Half of a pole chamber in a 2,500 A, 400 V changeover switch. Eight chambers, 126 wide, stand in two banks 140 apart; 1,600 halves a year.

Datum: rotor axis, chamber's mid-width. Positions: depth, height.
- Rotor: 54 mm journals beyond 56.7 from mid-width.
- Terminals, 20 thick, leave above and below, notched to 88 wide at heights 84.9 to 91.5.
- M8 tie rods: ±54, ±81.
- Two arc-plate packs, 117.4 wide, radii 46 to 72, tilted 27° from upright, opposite ways in the two banks. Hot gas escapes above and below.
- Stop rods, 8 x 117, in silicone sleeves 16 x 104 that the contacts strike: (50, 0) and (27.6, 27) or (27.6, -27), by bank.
- Front pane 84 x 80 x 2, showing 78 x 70.
- Front cover: flaps at heights ±92 with 24 mm wide windows, rear edge 56 before the axis.
- 2 mm barriers between poles, beyond height ±72.

Arcs, heat and live copper call for a thermoset, so this is glass-filled polyester compound, pressed in a mould.

I part the chamber at mid-width. Terminals, pane, arc packs and stop rods are then trapped as the halves close, without screws. Two pegs above and two sockets below let the same piece, turned over, be its own partner. It has four arc seats and three rod sockets, so it also fits either bank: one mould makes all sixteen.

Side walls and floor are 4 mm, top and bottom 6. The journals run in 54.4 mm bores. Where the walls, the tie rod and peg bosses and the pane's frame rise from the floor, the roots have R2.5, and these bosses blend into the walls at R3, because the compound is brittle. The stop rods' sockets take the blows, and could crack at a sharp root. All three have R1 where they rise from the floor; the 1 mm of flat floor behind the rear one just allows it. The bearing hub is 61 mm across, just over the rotor's 60 mm collar, which leaves 1.6 mm of floor between it and the other two. The arc seats' rims, the hub and the terminal guides have R0.8 at the root; beside the peg bosses only 0.9 mm of floor is flat.

The mould's core forms every opening without slides. Where it shuts on the cavity it leans 3°, so each gas slot narrows from 4.2 mm at the parting to 1.8. Lead-ins 3 mm deep gather the arc packs. Shallow rebates outside take the barriers, and small ramps catch the cover.

CAD program (CadQuery, mm):

```python
"""Pole shell. Half a pole chamber, parted on z = 0; turned over, it is the other half."""

from math import atan2, cos, degrees, radians, sin, tan
import cadquery as cq

PLAY = 0.2
DRAFT, LEAST_DRAFT, SHUT_OFF = 1, 0.5, 3
SLOPE, FLARE = (tan(radians(angle)) for angle in (DRAFT, SHUT_OFF))
POLE = 126
SHELL_Y, SHELL_Z, SHELL_WALL, SHELL_TOP = 65, 92, 4, 6
SHELL_ROOT, SHELL_BLEND = 2.5, 3  # inside radii at the floor, and between walls and bosses
SOCKET_ROOT, RIM_ROOT = 1, 0.8  # the same at the stop rods' sockets, and at the arc seats' rims, the hub and the terminal guides
PEG_Y, PEG_Z, PEG_D, PEG_L, PEG_BOSS = 58, 56, 5, 4, (10.6, 12)
TIE_Y = 54
TIE_Z = 81
TIE_BOSS = 18
TIE_HOLE = 9.6
VENT_SLOTS, VENT_SLOT = (32, 43), (3, 46)
WINDOW, PANE, PANE_Y = (78, 70), (84, 80, 2), 61
PANE_FRAME, PANE_GROOVE = (6.2, PANE[1] + 8), (PANE[2] + 0.9, PANE[1] + 1)
CATCH_Y = 58
CATCH = (24, 4, 0.8)
BARRIER = (124, 2)
BARRIER_Z = (72, 250)
OPEN_ANGLE = 30
ROTOR_R = 30
JOURNAL_R = 27
HUB_X = 57
KNIFE_W = 34
YOKE_T = 2.5
YOKE_HALF = (KNIFE_W + PLAY) / 2 + YOKE_T
BUFFER_D = 16
BUFFER_ROD = 8
BUFFER_BOSS = 13
BUFFER_SEAT = 53
BUFFERS = [((KNIFE_W + BUFFER_D) / 2 / sin(radians(OPEN_ANGLE)), 0), *[(YOKE_HALF + BUFFER_D / 2, y) for y in (-27, 27)]]  # open, bank I shut, bank II shut
CHUTE_ANGLE = 27
CHUTE_FAN = (-9, -3, 3, 9)
CHUTE_R = (46, 72)
CHUTE_MARGIN = (3.5, 1)
CHUTE_RIM, CHUTE_LEAD = 3.2, (1.5, 3)  # the rim of a pack's seat, and its lead-in
BAR_W = 100
PAD_T = 20
PAD_NECK = 88
PAD_GUIDE, PAD_GUIDE_Z, PAD_GROOVE, PAD_GROOVE_Z = (PAD_T + 12, 26), 75, (PAD_T + 0.5, 24), 73


def about(half, middle=0):
    return middle - half, middle + half


def pad(sketch, span, taper=0):
    """Extrudes a sketch from the first height to the second, narrowing on the way."""
    body = cq.Workplane("XY").placeSketch(sketch).extrude(abs(span[1] - span[0]), taper=taper)
    return (body if span[1] > span[0] else body.mirror("XY")).translate((0, 0, span[0]))


def circles(points, d):
    return cq.Sketch().push(points).circle(d / 2)


def rectangles(points, size, radius=0):
    sketch = cq.Sketch().push(points).rect(*size).reset()
    return sketch.vertices().fillet(radius).reset() if radius else sketch


ORIGIN = [(0, 0)]
BOTH = (-1, 1)


def shell_outside():
    """The drafted body, with a rebate for the phase barrier above and below."""
    back = POLE / 2
    rebate_y, rebate_h = BARRIER_Z[0] - PLAY, BARRIER[1] / 2 + 0.1
    rebate = (
        cq.Workplane("XY")
        .box(4 * SHELL_Y, SHELL_Z + 1 - rebate_y, rebate_h, centered=(True, False, False))
        .translate((0, rebate_y, back - rebate_h))
    )
    body = pad(rectangles(ORIGIN, (2 * SHELL_Y, 2 * SHELL_Z), 4), (0, back), DRAFT)
    return body.cut(rebate).cut(rebate.mirror("XZ"))


SHELL_OPENINGS = [([(0, y) for y in about(SHELL_Z - 2)], (PAD_GROOVE[0] + PAD_NECK * FLARE + PLAY, 16), PAD_NECK / 2 + PLAY, SHUT_OFF),
                  ([(s * x, y) for x in VENT_SLOTS for s in BOTH for y in about(SHELL_Z - 2)], (VENT_SLOT[0] + VENT_SLOT[1] / 2 * FLARE, 14), VENT_SLOT[1] / 2, SHUT_OFF),  # the slots taper
                  ([(-PANE_Y, 0)], (16, WINDOW[1] + WINDOW[0] * FLARE), WINDOW[0] / 2, SHUT_OFF)]


def chute_outline(grow=0):
    """Round the ends of a pack of arc plates, which fans out along y."""
    spread = radians(CHUTE_FAN[-1])
    rows = about((CHUTE_R[1] - CHUTE_R[0]) / 2 + CHUTE_MARGIN[1] + grow, sum(CHUTE_R) / 2)
    points = [(way * (y * tan(spread) + (CHUTE_MARGIN[0] + grow) / cos(spread)), y) for way in BOTH for y in rows[::way]]
    return cq.Sketch().polygon(points + points[:1]).reset().vertices().fillet(1 + grow).reset()


back = POLE / 2
floor = back - SHELL_WALL
ties = [(x, y) for x in about(TIE_Y) for y in about(TIE_Z)]

# The cavity's walls at half their height
wall_x = SHELL_Y - SHELL_WALL - floor / 2 * SLOPE
wall_y = SHELL_Z - SHELL_TOP - floor / 2 * SLOPE


def upright_corner(edge):
    """The sharp inside corners that run along z, where bosses meet the cavity's walls."""
    middle = edge.Center()
    on_wall = abs(abs(middle.x) - wall_x) < 0.1 or abs(abs(middle.y) - wall_y) < 0.1
    return on_wall and edge.BoundingBox().zlen > floor - 1


def rooted(sketch, high, radius):
    """A drafted pad from the floor to this height. Its root is rounded on a plate of its own, which then lies inside the wall."""
    low = floor + 0.02  # sunk a little, so that the radius cuts the floor cleanly
    boss = pad(sketch, (low, high), DRAFT)
    box = boss.val().BoundingBox()
    plate = (
        cq.Workplane("XY")
        .box(box.xlen + 4, box.ylen + 4, SHELL_WALL / 2, centered=(True, True, False))
        .translate((box.center.x, box.center.y, low))
    )
    root = cq.selectors.BoxSelector((box.xmin - 1, box.ymin - 1, low - 0.01), (box.xmax + 1, box.ymax + 1, low + 0.01))
    return plate.union(boss).edges(root).fillet(radius)


body = shell_outside().cut(
    pad(rectangles(ORIGIN, (2 * (SHELL_Y - SHELL_WALL), 2 * (SHELL_Z - SHELL_TOP)), 3), (0, floor), DRAFT)
)

# Tie rod bosses, peg bosses and window frame, blended into the walls and the floor
body = (
    body.union(pad(circles(ties, TIE_BOSS), (floor, 0), DRAFT))
    .union(pad(rectangles([(x, y) for x in about(PEG_Y) for y in about(PEG_Z)], PEG_BOSS, 2), (floor, 0), LEAST_DRAFT))
    .union(pad(rectangles([(1 - PANE_Y, 0)], PANE_FRAME, 1), (floor, 0), LEAST_DRAFT))
)
body = body.edges().filter(upright_corner).fillet(SHELL_BLEND)
body = body.faces(cq.selectors.NearestToPointSelector((0, 0, floor))).edges().fillet(SHELL_ROOT)

# Seats of the arc packs, each with a lead-in that gathers the pack as the shells close
rim = rooted(chute_outline(CHUTE_RIM), BUFFER_SEAT, RIM_ROOT)
seat = pad(chute_outline(PLAY), (BUFFER_SEAT + CHUTE_LEAD[1], floor), LEAST_DRAFT)
lead_in = pad(chute_outline(PLAY + CHUTE_LEAD[0]), (BUFFER_SEAT, BUFFER_SEAT + CHUTE_LEAD[1]), degrees(atan2(*CHUTE_LEAD)))
for angle in (s * CHUTE_ANGLE + end for s in BOTH for end in (0, 180)):
    turn = ((0, 0, 0), (0, 0, 1), angle)
    body = body.union(rim.rotate(*turn)).cut(seat.rotate(*turn)).cut(lead_in.rotate(*turn))

# Bearing hub, just wider than the rotor's collar and clear of the buffers' sockets, and the terminal guides,
# which stand between the seats' rims; their rounded corners keep the roots out of the seats
body = (
    body.union(rooted(circles(ORIGIN, 2 * ROTOR_R + 1), HUB_X, RIM_ROOT))
    .union(rooted(rectangles([(0, y) for y in about(PAD_GUIDE_Z)], PAD_GUIDE, 2), PAD_NECK / 2, RIM_ROOT))
    .cut(pad(rectangles([(0, y) for y in about(PAD_GROOVE_Z)], PAD_GROOVE), (PAD_NECK / 2 - 1, BAR_W / 2 + PLAY), LEAST_DRAFT))
)

# Two pegs, and the sockets for the other half's
body = (
    body.union(pad(circles([(x, PEG_Z) for x in about(PEG_Y)], PEG_D - 0.15), (0, -PEG_L), 3))
    .cut(pad(circles([(x, -PEG_Z) for x in about(PEG_Y)], PEG_D), (0, PEG_L + 1), 3))
)

# Sockets for the buffers' rods
body = (
    body.union(rooted(circles(BUFFERS, BUFFER_BOSS), BUFFER_SEAT, SOCKET_ROOT))
    .cut(pad(circles(BUFFERS, BUFFER_ROD + PLAY), (BUFFER_SEAT, floor), LEAST_DRAFT))
)

# Catches for the cover
catch = (
    cq.Workplane("XY")
    .polyline([
        (1.8 - CATCH_Y, SHELL_Z - 1),
        (1.8 - CATCH_Y, SHELL_Z + CATCH[2]),
        (0.3 - CATCH_Y, SHELL_Z + CATCH[2]),
        (-CATCH_Y - 1.8, SHELL_Z),
        (-CATCH_Y - 1.8, SHELL_Z - 1),
    ])
    .close()
    .extrude(CATCH[0] / 2 - 0.3, taper=DRAFT)
)
body = body.union(catch).union(catch.mirror("XZ"))

# Openings: rotor, tie rods, terminals, gas vents, window with its groove
body = (
    body.cut(pad(circles(ORIGIN, 2 * (JOURNAL_R + PLAY)), (HUB_X, back), LEAST_DRAFT))
    .cut(pad(circles(ties, TIE_HOLE), (0, back), LEAST_DRAFT))
)
for places, size, high, taper in SHELL_OPENINGS:
    body = body.cut(pad(rectangles(places, size), (0, high), taper))
body = body.cut(pad(rectangles([(-PANE_Y, 0)], PANE_GROOVE), (0, PANE[0] / 2 + PLAY), LEAST_DRAFT))

result = body
```
